Friction alone has to keep a sliding door bolt where the hand leaves it, and free of rattle. This part supplies the pressure, from beneath the bolt's flat bar. Heights are from the plate face it sits on, lengths from its own middle.

- Two pegs, 2 mm across and 1 mm high, stand 2.5 mm either side of the bar's middle line.
- The bar is 13.5 mm wide. Its back is 3.7 mm up when pressed into the guides, and 3.2 when a hand pushes it down.
- The guides that hold the bar down lie 11.75 to 21.75 mm away at each end and are 14.4 mm wide inside.
- The bar is slid in from one end at assembly, over this part.
- Sliding force: 3 to 15 N, with friction of 0.15 to 0.25 on two faces. The moving parts weigh 0.35 N.
- Condensation is possible. Yearly need: 200,000.

About 16 N of pressure gives 16 x 0.2 x 2 = 6.4 N to slide, well inside the range. A symmetrical bow does it: a flat seat on the pegs and two arms, each touching the bar 14.7 mm out, directly under a guide. The bar is then squeezed against the guides and not bent between them.

The strip is 10.5 mm wide and 0.4 thick. The shape drawn is the fitted one; it is formed about 0.8 mm higher. The weakest section runs through the two 2.4 mm peg holes: 8 N x 12 mm / 0.152 mm³ is about 630 MPa, and just over 1,000 with the bar pushed down. That calls for hard-rolled 301 stainless with an elastic limit near 1,300 MPa, and the force is still to be tested. Stainless also needs no plating.

The tips turn down 30 degrees, so that the incoming bar rides up on them. A progressive die pierces, trims and bows the leaf.

CAD program (CadQuery, mm):

```python
"""Leaf spring."""

from math import cos, radians, sin, tan
import cadquery as cq

CORNER_R = 0.8  # of punched outlines
SHEET = 1.8
BRIDGE_H = 10.3
PEG_D = 2
PEG_Y = 2.5
BAR_T = 3
LEAF_W, LEAF_T, LEAF_SEAT, LEAF_SEAT_R = 10.5, 0.4, 4, 10
LEAF_RISE, LEAF_FALL, LEAF_TIP, LEAF_CROWN_R = 18, 30, 5, 4  # its tips are turned down, so that the bar rides up on them
LEAF_HOLE = PEG_D + 0.4
BAR_Z = BRIDGE_H - SHEET - BAR_T - 0.05  # the leaf presses the bar on the bridges; it is drawn just clear of them


def leaf_arm():
    """The corners of an arm's middle line: seat, crown and tip."""
    rise, fall, r = radians(LEAF_RISE), radians(LEAF_FALL), LEAF_CROWN_R + LEAF_T / 2
    lift = BAR_Z - SHEET - LEAF_T + r * (cos((fall - rise) / 2) / cos((fall + rise) / 2) - 1)
    x, z = LEAF_SEAT + lift / tan(rise), LEAF_T / 2 + lift
    return [(LEAF_SEAT, LEAF_T / 2), (x, z), (x + LEAF_TIP * cos(fall), z - LEAF_TIP * sin(fall))]


def above(point, distance, slope):
    """The point at a distance square to a line that falls by the slope, in degrees."""
    return point[0] + distance * sin(radians(slope)), point[1] + distance * cos(radians(slope))


def bend(corner, r, slope1, slope2, side):
    """Start, middle and end of a rounded corner's arc, to a side of the middle line; r < 0 bends upwards."""
    middle = (slope1 + slope2) / 2
    centre = above(corner, -r / cos(radians(slope2 - slope1) / 2), middle)
    return [above(centre, r + side, slope) for slope in (slope1, middle, slope2)]


seat, crown, tip = leaf_arm()
seat_under, seat_top = [
    bend(seat, -(LEAF_SEAT_R + LEAF_T / 2), 0, -LEAF_RISE, side) for side in (-LEAF_T / 2, LEAF_T / 2)
]
crown_under, crown_top = [
    bend(crown, LEAF_CROWN_R + LEAF_T / 2, -LEAF_RISE, LEAF_FALL, side) for side in (-LEAF_T / 2, LEAF_T / 2)
]

arm = (
    cq.Workplane("XZ")
    .moveTo(0, 0)
    .lineTo(*seat_under[0])
    .threePointArc(seat_under[1], seat_under[2])
    .lineTo(*crown_under[0])
    .threePointArc(crown_under[1], crown_under[2])
    .lineTo(*above(tip, -LEAF_T / 2, LEAF_FALL))
    .lineTo(*above(tip, LEAF_T / 2, LEAF_FALL))
    .lineTo(*crown_top[2])
    .threePointArc(crown_top[1], crown_top[0])
    .lineTo(*seat_top[2])
    .threePointArc(seat_top[1], seat_top[0])
    .lineTo(0, LEAF_T)
    .close()
    .extrude(LEAF_W / 2, both=True)
)

holes = (
    cq.Workplane("XY")
    .pushPoints([(0, -PEG_Y), (0, PEG_Y)])
    .circle(LEAF_HOLE / 2)
    .extrude(LEAF_T, both=True)
)

leaf = (
    arm.mirror("YZ", union=True)
    .faces("<X or >X")
    .edges("not |Y")
    .fillet(CORNER_R)
    .cut(holes)
)

result = leaf
```
